A turntable's drum has two hatches, and each needs a cover: 40 a year. The drum is 1,700 mm in outside diameter with a 25.4 steel wall. A hatch is 190 wide, measured round the wall, and 300 high.

From the hatch's centre, M8 threads lie in the wall at 110 to each side, measured round the wall, and at heights of −160, 0 and +160.

Behind the hatches run a fan-cooled 1.5 kW motor and its cables, so warm air must get out. Outside there is weld spatter and slag. One person takes the cover off to plug in cables and to tighten bolts inside, and puts it back many times.

The cover must shed spatter, pass air and come off in one hand. A 3.04 sheet of S235 is stiff once it is curved, and at 250 × 360 it weighs about 2 kg. It is laser cut flat with all its openings, rolled to the drum's radius so that it lies close to the wall, and painted.

It overlaps the hatch by 30 on every side, and the screws run down the middle of the two side margins. Their holes are 9 for M8, which takes up the scatter of rolling.

Nine vents, 130 × 8, give 94 cm² of opening. They are level slots 24 apart, which leaves 16 of sheet between them, and all lie within the hatch, where the air can reach them. Being only 8 high, they keep out fingers and most slag.

The model, in OpenSCAD:

```openscad
// Service cover. The origin lies on the drum's axis, level with the cover's lower edge, and one side edge stands on +x;
// the hatch's centre is half the span round from there and 180 up.

$fn = 96;
WALL_FN = 1440;  // facets in a full turn of the drum

SHELL_R = 850;
COVER_W = 250;
COVER_H = 360;
COVER_T = 3.04;
COVER_SCREW_W = 220;
COVER_SCREW_H = 320;
COVER_HOLE_D = 9;
VENT_L = 130;
VENT_W = 8;
VENT_PITCH = 24;
VENTS = 9;
VENT_HEIGHTS = [for (k = [0 : VENTS - 1]) COVER_H / 2 + (k - (VENTS - 1) / 2) * VENT_PITCH];

function arc_angle(length, r) = length / r * 180 / PI;

// A place on a round wall, its z pointing away from the drum's axis and its x downward.
module outward(angle, r, z) {
    rotate([0, 0, angle])
        translate([r, 0, z])
            rotate([0, 90, 0])
                children();
}

// A stretch of round wall, from the angle start on through span.
module wall(outer_r, thickness, height, span, start = 0, z = 0) {
    rotate([0, 0, start])
        rotate_extrude(angle = span, $fn = WALL_FN)
            translate([outer_r - thickness, z])
                square([thickness, height]);
}

COVER_HOLES = [for (side = [-1, 1], row = [-1, 0, 1])
    [arc_angle(side * COVER_SCREW_W / 2, SHELL_R), row * COVER_SCREW_H / 2]];  // angle, height

span = arc_angle(COVER_W, SHELL_R);
vent = arc_angle(VENT_L, SHELL_R);

difference() {
    wall(SHELL_R + COVER_T, COVER_T, COVER_H, span);

    for (hole = COVER_HOLES)
        outward(span / 2 + hole[0], SHELL_R, COVER_H / 2 + hole[1])
            cylinder(d = COVER_HOLE_D, h = 4 * COVER_T, center = true);

    for (z = VENT_HEIGHTS)
        wall(SHELL_R + COVER_T + 1, COVER_T + 2, VENT_W, vent, (span - vent) / 2, z - VENT_W / 2);
}
```
